The coloured tip of a toy robot's arm is what a child grabs first, so it must not come off. Distances run along the arm from its widest place, in mm.

- The arm is an ellipsoid of 9.5 radius and 23.5 half length; the tip completes it.
- The arm's shell ends at 9.5, where it is 17.4 across. Its end face slopes, rising to 9.7 at the spigot's root.
- A hollow spigot stands out to 13.3, tapering from 13.6 across at 9.5 to 12.0 at its end.
- A 90 N pull along the arm, or across its end, must not part them.
- No sharp edge may be felt at the joint.
- It never has to be removed. Two go on each robot, 100,000 a year.

Since the joint is never opened, the tip is bonded over the spigot. The tapered socket clears it by 0.04 mm, a thin even gap for adhesive. The overlap is about π × 12.7 × 3.5 = 140 mm², so 90 N along the arm shears the bond at 0.6 MPa. A pull across the end bears on the spigot's sides, but it also tilts the tip, and so short a taper would let it lever off without the bond. At the very tip 90 N acts 12 mm from the middle of the overlap, 1080 N·mm, which shears the bond at up to 2 × 1080 / (140 × 6.4) = 2.4 MPa. A sound adhesive joint in ABS carries 5 MPa or more. A snap fit would need a catch in a wall under 2 mm thick and could be worked loose.

ABS bonds well and is coloured right through, so scratches don't show another colour. The part is injection moulded and drawn along the arm. The socket runs on into a hollow that ends 2 mm from the tip, which avoids a solid lump that would sink. The wall at the mouth is about 1.85 mm.

The mouth stops 0.1 mm short of the arm's shell. The outside follows the same ellipsoid, so the surface runs on across a fine line.

CAD program (CadQuery, mm):

```python
"""Hand. The mint tip; z runs along the arm from its widest place."""

import cadquery as cq

ARM_HALF = 23.5
ARM_R = 9.5
CUFF = 9.5
SPIGOT_L = 3.8
SPIGOT_R = 6.8
SPIGOT_TIP_R = 6.0

mouth, seat = CUFF + 0.1, CUFF + SPIGOT_L + 0.3
arm = (
    cq.Workplane("XZ")
    .moveTo(0, -ARM_HALF)
    .ellipseArc(ARM_R, ARM_HALF, -90, 90)
    .close()
    .revolve(360, (0, 0, 0), (0, 1, 0))
)
tip = (
    cq.Workplane("XZ")
    .polyline([(0, mouth + 1), (ARM_R + 1, mouth - 0.2), (ARM_R + 1, ARM_HALF + 1), (0, ARM_HALF + 1)])
    .close()
    .revolve(360, (0, 0, 0), (0, 1, 0))
)
narrow = (SPIGOT_R - SPIGOT_TIP_R) / SPIGOT_L
socket = (
    cq.Workplane("XZ")
    .moveTo(0, ARM_HALF - 2)
    .lineTo(0, CUFF)
    .lineTo(SPIGOT_R + 0.04, CUFF)
    .lineTo(SPIGOT_R + 0.04 - narrow * (seat - CUFF), seat)
    .spline([(3.9, ARM_HALF - 4.9), (0, ARM_HALF - 2)], tangents=[(-narrow, 1), (-1, 0)], includeCurrent=True)
    .close()
    .revolve(360, (0, 0, 0), (0, 1, 0))
)

result = arm.intersect(tip).cut(socket)
```
